- Closes the underside of a small instrument stage and carries it on the bench.
- Datum: centre of the stage; X across, Y along.
- Housing: open below, 120 × 186 mm between its walls. Four posts with M3 inserts at (±54.5, ±87) end 2.28 mm above the walls' lower edge. The inserts' places scatter with the print.
- Feet: four self-adhesive rubber feet, 10 mm across and 3 mm high, at (±52, ±76).
- Screws: M3 × 6 button heads, 1.65 mm high, from below.
- Heat: up to 4 W in all, from a stepper at the centre, 1 mm above this part, and a driver board centred at (26, 50).
- Weight on the feet: about 22 N with the instrument full.
- Laboratory bench; 20 a year.

Air must reach the stepper and the driver, and the whole weight passes through this part to the feet. Each foot stands only about 11 mm from a post, so the 22 N hardly bend the plate.

It is laser-cut from aluminium 2.28 mm thick, which brings it flush with the walls' lower edge. At 118.8 × 184.8 mm it leaves 0.6 mm all round. The four screw holes are 3.8 mm, to take up the scatter of the inserts. The 1.65 mm heads stay clear of the bench behind the 3 mm feet.

Two groups of seven slots, each 30 × 3 mm, lie under the stepper and under the driver. Bars 4 mm wide remain between them. The slots come with the outline in the same cut, so venting adds no operation. Tumbling takes the burrs off.

The part in FreeCAD (millimetres):

```python
"""Bottom plate."""

import FreeCAD as App
import Part
from FreeCAD import Vector

FLANGE_X = 54.5
CHIP_SCREW_Y = 87
M3_LOOSE = 3.8  # over the inserts, whose places scatter with the print
STAGE_W, STAGE_L = 124, 190
WALL = 2
PLATE_T, PLATE_PLAY, PLATE_CORNER_R = 2.28, 0.6, 2
VENTS, VENT_PITCH, VENT_L, VENT_W = 7, 7, 30, 3
BOARD_X, BOARD_Y = 26, 50  # centre of the driver board, and of the slots under it


def corners(x, y):
    """The four places at plus and minus x and y."""
    return [(i * x, j * y) for i in (-1, 1) for j in (-1, 1)]


def vent(x, y):
    """A slot along y, centred at x and y, as deep as the plate."""
    r = VENT_W / 2
    h = VENT_L / 2 - r
    a, b = Vector(x + r, y - h, 0), Vector(x + r, y + h, 0)
    c, d = Vector(x - r, y + h, 0), Vector(x - r, y - h, 0)
    outline = [
        Part.LineSegment(a, b),
        Part.Arc(b, Vector(x, y + h + r, 0), c),
        Part.LineSegment(c, d),
        Part.Arc(d, Vector(x, y - h - r, 0), a),
    ]
    return Part.Face(Part.Wire([g.toShape() for g in outline])).extrude(Vector(0, 0, PLATE_T))


PLATE_POSTS = corners(FLANGE_X, CHIP_SCREW_Y)
VENT_SLOTS = [(x + (k - (VENTS - 1) / 2) * VENT_PITCH, y) for x, y in ((0, 0), (BOARD_X, BOARD_Y)) for k in range(VENTS)]
BOTTOM_PLATE_W, BOTTOM_PLATE_L = (size - 2 * (WALL + PLATE_PLAY) for size in (STAGE_W, STAGE_L))

plate = Part.makeBox(BOTTOM_PLATE_W, BOTTOM_PLATE_L, PLATE_T, Vector(-BOTTOM_PLATE_W / 2, -BOTTOM_PLATE_L / 2, 0))
plate = plate.makeFillet(PLATE_CORNER_R, [e for e in plate.Edges if e.BoundBox.ZLength > PLATE_T / 2])
holes = [Part.makeCylinder(M3_LOOSE / 2, PLATE_T, Vector(x, y, 0)) for x, y in PLATE_POSTS]
vents = [vent(x, y) for x, y in VENT_SLOTS]

result = plate.cut(holes + vents)
Part.show(result)
```
